A servo's output shaft needs its upper bearing. Datum: lower face of the bearing, on the axis.

- The shaft is glass-filled nylon, Ø6.02 mm when dry, and passes right through. It enters from below as the cover is lowered over it. In damp use it may grow by about 1%.
- The seat is a nylon ring in the cover, Ø7.40 mm and 1.3 mm deep, open below and ending at a shoulder above with a Ø6.3 mm hole. The ring's wall is 0.8 mm. The bearing must stay put without glue.
- Load: 55 N sideways at stall. The shaft swings up to 90 degrees each way at about 90 rpm, with grease.

Ball bearings are outside the cost aim. 200,000 a year.

A plain ring of free-cutting brass suits a slow, greased swing. The load is 55 N on 6.1 x 1.1 mm, or 8 MPa.

The bore is 6.1 mm, which gives the dry shaft 0.08 mm of play. If the nylon grows by 1%, it takes up 0.06 of that and still turns. A plain outside of 7.44 mm would be 0.04 mm tight in the seat. More would strain the thin nylon wall round it. But the seat is nylon too: 1% of growth opens it by 0.07 mm, so in damp use plain brass would come 0.03 mm loose and not stay put. The outside therefore has a straight knurl of 40 ridges, 0.15 mm deep and 7.6 mm over the crests, in two bands with a groove between them. It is pressed in hot on a guide pin, so that the nylon flows into knurl and groove: the ridges keep the brass from turning, and the nylon in the groove keeps it from dropping out. Growth takes 0.04 mm a side out of a bite of 0.1 mm. The 0.06 mm left still holds, and the flanks of the ridges stop the brass sideways within 0.03 mm. The brass is 0.6 mm thick under the knurl and much stiffer than the nylon, so the bore hardly closes when pressed in.

It is 1.3 mm high and fills the seat up to the shoulder. Its ends are plain for 0.2 mm, at 7.3 mm across, so that it stands in the seat before the knurl bites. The upper outside edge has a 0.1 mm chamfer to start the press, and the bore has a 0.2 mm taper below so that the shaft finds its way in. Turning, knurling and then boring in one chucking keep bore and outside concentric.

The model, in FreeCAD:

```python
"""Output bush."""

import FreeCAD as App
import Part
from FreeCAD import Vector

SEAT_MOUTH_H = 0.2
END_CHAMFER = 0.1  # on the upper outside edge
BUSH_BORE = 6.1
BUSH_D, BUSH_H = 7.4, 1.3  # of the seat; pressed hot into the cover, up to the shoulder
KNURL_BITE, KNURL_RISE = 0.1, 0.15  # a side: into the nylon, and from root to crest
KNURL_RIDGES, KNURL_H, KNURL_LEVELS = 40, 0.3, (0.2, 0.8)  # two bands, with a groove between them

root_r = BUSH_D / 2 + KNURL_BITE - KNURL_RISE

bush = Part.makeCylinder(root_r, BUSH_H)
top_edges = [e for e in bush.Edges if e.CenterOfMass.z > BUSH_H - 0.001]
bush = bush.makeChamfer(END_CHAMFER, top_edges)

# Straight knurl, which holds when damp opens the seat
ridge_x = root_r - KNURL_RISE / 2
ridge_r = 1.5 * KNURL_RISE
ridges = []
for z in KNURL_LEVELS:
    profile = Part.makePolygon([
        Vector(ridge_x + ridge_r, 0, z),
        Vector(ridge_x, ridge_r, z),
        Vector(ridge_x - ridge_r, 0, z),
        Vector(ridge_x, -ridge_r, z),
        Vector(ridge_x + ridge_r, 0, z),
    ])
    ridge = Part.Face(profile).extrude(Vector(0, 0, KNURL_H))
    for i in range(KNURL_RIDGES):
        ridges.append(ridge.rotated(Vector(0, 0, 0), Vector(0, 0, 1), i * 360 / KNURL_RIDGES))
bush = bush.fuse(ridges).removeSplitter()

bush = bush.cut(Part.makeCylinder(BUSH_BORE / 2, BUSH_H))
bush = bush.cut(Part.makeCone(BUSH_BORE / 2 + SEAT_MOUTH_H, BUSH_BORE / 2, SEAT_MOUTH_H))

result = bush
Part.show(result)
```
